This piece joins a bridge's left column to the sliding carriage below it, 20 times a year. From a datum above the carriage's centreline (x to the rear, y outward), the carriage is 70 mm wide and has M6 threads at x −125 and 35, y ±27, two 5 mm dowels standing 8 mm up at x −153 and 63, y 0, and belt-clamp screws at x −67.5 and −22.5, y ±17, that must stay within reach; the column's two 12 mm plates stand on y = 0 and y = −88, from x −80 to 116, with M6 threads in their lower edges at x −60, 18 and 96. Braking pushes the column fore and aft with 900 N, 450 mm up, and a moving ram sweeps the space ahead of x −86 and inboard of y −47.

The column stands inboard of the carriage, so the plate is L-shaped: 135 mm wide under the column, and only 70, the carriage's width, ahead of it. That leaves the ram 6 mm behind and 12 beside. It is milled from 16 mm 6061 plate.

Braking gives 900 × 0.45 = 405 N m. Over the carriage screws' 160 mm spacing that is about 1.3 kN a screw, easy for M6.

Column screws enter from below and carriage screws from above. Both have heads sunk 6.5 mm, so they clear the mating faces. Four 9 mm holes let a key through to the belt clamp.

One dowel enters a reamed hole. The other enters a slot 5.02 mm wide and 8 long that points at the hole. The dowels' spacing may then vary, while the slot's flanks still set the plate's angle. Hole and slot are cut in one clamping.

CAD program (build123d, mm):

```python
"""Left foot plate."""

import math
from functools import cache
from typing import NamedTuple
from build123d import *

PITCH = {3: 0.5, 4: 0.7, 5: 0.8, 6: 1, 8: 1.25, 12: 1.75}
CORE = {3: 2.5, 4: 3.3, 5: 4.2, 6: 5, 8: 6.8, 12: 10.2}  # tap drills
CLEARANCE = {3: 3.4, 4: 4.5, 5: 5.5, 6: 6.6, 8: 9}
COUNTERBORE = {4: 7.5, 5: 9, 6: 11}
DOWEL_D, DOWEL_L, DOWEL_PLAY = 5, 16, 0.3
DOWEL_SLOT_L, DOWEL_SLOT_W, DOWEL_SLOT_DEPTH = 8, DOWEL_D + 0.02, DOWEL_L / 2 + DOWEL_PLAY
LEAD_IN = 0.5
X = Vector(1, 0, 0)
Z = Vector(0, 0, 1)
BOTH = (-1, 1)
HANG = (Align.CENTER, Align.CENTER, Align.MAX)


class Holes(NamedTuple):
    """Like holes: their mouths, the way into the piece, and their sizes."""

    at: list
    way: Vector
    d: float
    depth: float
    kind: str = "drilled"  # drilled, tapped, port (an extruded core, tapped) or reamed
    through: bool = True
    head_d: float = 0  # counterbore or countersink
    head_depth: float = 0

    @property
    def drilled_depth(self):
        if self.through or self.kind == "port":
            return self.depth
        return self.depth + (1 if self.kind == "reamed" else 3 * PITCH[self.d])


def clear(m, depth, way, at, counterbore=0):
    return Holes(at, way, CLEARANCE[m], depth, head_d=COUNTERBORE[m] if counterbore else 0, head_depth=counterbore)


def dowelled(way, at, play=0):
    return Holes(at, way, DOWEL_D, DOWEL_L / 2 + play, "reamed", False)


def grid(xs, ys, zs):
    return [(x, y, z) for x in xs for y in ys for z in zs]


def pm(*sizes):
    """Each size, to both sides of the middle."""
    return sorted(side * size for size in sizes for side in BOTH)


LEG_Y = 1120
CLAMP_SCREW_X, CLAMP_SCREW_Y = 22.5, 17
SADDLE_W = 70
SADDLE_SCREW_X = 80
SADDLE_SCREW_Y = 27
SADDLE_DOWEL_X = 108
SADDLE_X = -45
FOOT_PLATE_T, FOOT_PLATE_X, FOOT_PLATE_INBOARD = 16, (-165, 125), 100
COLUMN_X = (-80, 116)
COLUMN_T = 12
COLUMN_Y = 1076
COLUMN_FOOT_SCREW_X = (-60, 18, 96)
WEB_W = 76
COLUMN_PLATE_Y = pm((WEB_W + COLUMN_T) / 2)
INSIDE_R = 6.5


def drill(*groups):
    """Cuts the holes into the piece that is being built."""
    for holes in groups:
        with Locations(*[Plane(mouth, z_dir=-holes.way) for mouth in holes.at]):
            Cylinder(holes.d / 2, holes.depth, align=HANG, mode=Mode.SUBTRACT)
            if holes.drilled_depth > holes.depth:
                core = CORE[holes.d] if holes.kind == "tapped" else holes.d - 0.2
                Cylinder(core / 2, holes.drilled_depth, align=HANG, mode=Mode.SUBTRACT)
            if holes.head_depth:
                Cylinder(holes.head_d / 2, holes.head_depth, align=HANG, mode=Mode.SUBTRACT)
            elif holes.head_d:
                Cone(holes.d / 2, holes.head_d / 2, (holes.head_d - holes.d) / 2, align=HANG, mode=Mode.SUBTRACT)


def outline(points, mode=Mode.ADD):
    """A polygon in the sketch that is being built, whichever way round its corners are listed."""
    area = sum(a[0] * b[1] - b[0] * a[1] for a, b in zip(points, points[1:] + points[:1]))
    Polygon(*(points if area > 0 else points[::-1]), align=None, mode=mode)


def corners_at(sketch, points):
    return [v for v in sketch.vertices() if any(math.dist((v.X, v.Y), p) < 0.01 for p in points)]


def flat_plate(sketch, thickness, holes):
    with BuildPart() as plate:
        extrude(sketch, thickness, dir=Z)
        drill(*holes)
    return plate.part


def located_plate(sketch, thickness, holes, slot_at, slot_along):
    """A plate with the slot for its second dowel in the face at z = 0."""
    plate = flat_plate(sketch, thickness, holes)
    with BuildPart() as located:
        add(plate)
        with BuildSketch(Plane(slot_at, x_dir=slot_along, z_dir=Z)):
            SlotOverall(DOWEL_SLOT_L, DOWEL_SLOT_W)
        extrude(amount=DOWEL_SLOT_DEPTH, mode=Mode.SUBTRACT)
        chamfer(located.edges(Select.LAST).group_by(Axis.Z)[0], LEAD_IN)
    return located.part


COLUMN_OFFSET = LEG_Y - COLUMN_Y  # inboard of the carriage's centreline
FOOT_SADDLE_SCREWS = clear(6, FOOT_PLATE_T, -Z, grid([SADDLE_X + x for x in pm(SADDLE_SCREW_X)], pm(SADDLE_SCREW_Y), [FOOT_PLATE_T]), 6.5)
FOOT_DOWEL = dowelled(Z, [(SADDLE_X - SADDLE_DOWEL_X, 0, 0)], DOWEL_PLAY)
FOOT_SLOT = (SADDLE_X + SADDLE_DOWEL_X, 0, 0), X
FOOT_KEY_HOLES = Holes(grid([SADDLE_X + x for x in pm(CLAMP_SCREW_X)], pm(CLAMP_SCREW_Y), [FOOT_PLATE_T]), -Z, 9, FOOT_PLATE_T)  # reach the belt clamp's screws


def foot_column_screws(side):
    return clear(6, FOOT_PLATE_T, Z, grid(COLUMN_FOOT_SCREW_X, [y - side * COLUMN_OFFSET for y in COLUMN_PLATE_Y], [0]), 6.5)


def foot_outline(side):
    """Wide under the column; ahead of it only as wide as the carriage, so that the ram passes."""
    (front, rear), edge, step = FOOT_PLATE_X, side * SADDLE_W / 2, COLUMN_X[0]
    corners = [(front, edge), (rear, edge), (rear, -side * FOOT_PLATE_INBOARD), (step, -side * FOOT_PLATE_INBOARD), (step, -edge), (front, -edge)]
    with BuildSketch() as plan:
        outline(corners)
        fillet(corners_at(plan, [(step, -edge)]), INSIDE_R)
        fillet(corners_at(plan, corners), 3)
    return plan.sketch


LEFT_FOOT_HOLES = [FOOT_SADDLE_SCREWS, FOOT_KEY_HOLES, FOOT_DOWEL, foot_column_screws(1)]


@cache
def make_left_foot_plate():
    return located_plate(foot_outline(1), FOOT_PLATE_T, LEFT_FOOT_HOLES, *FOOT_SLOT)


result = make_left_foot_plate()
```
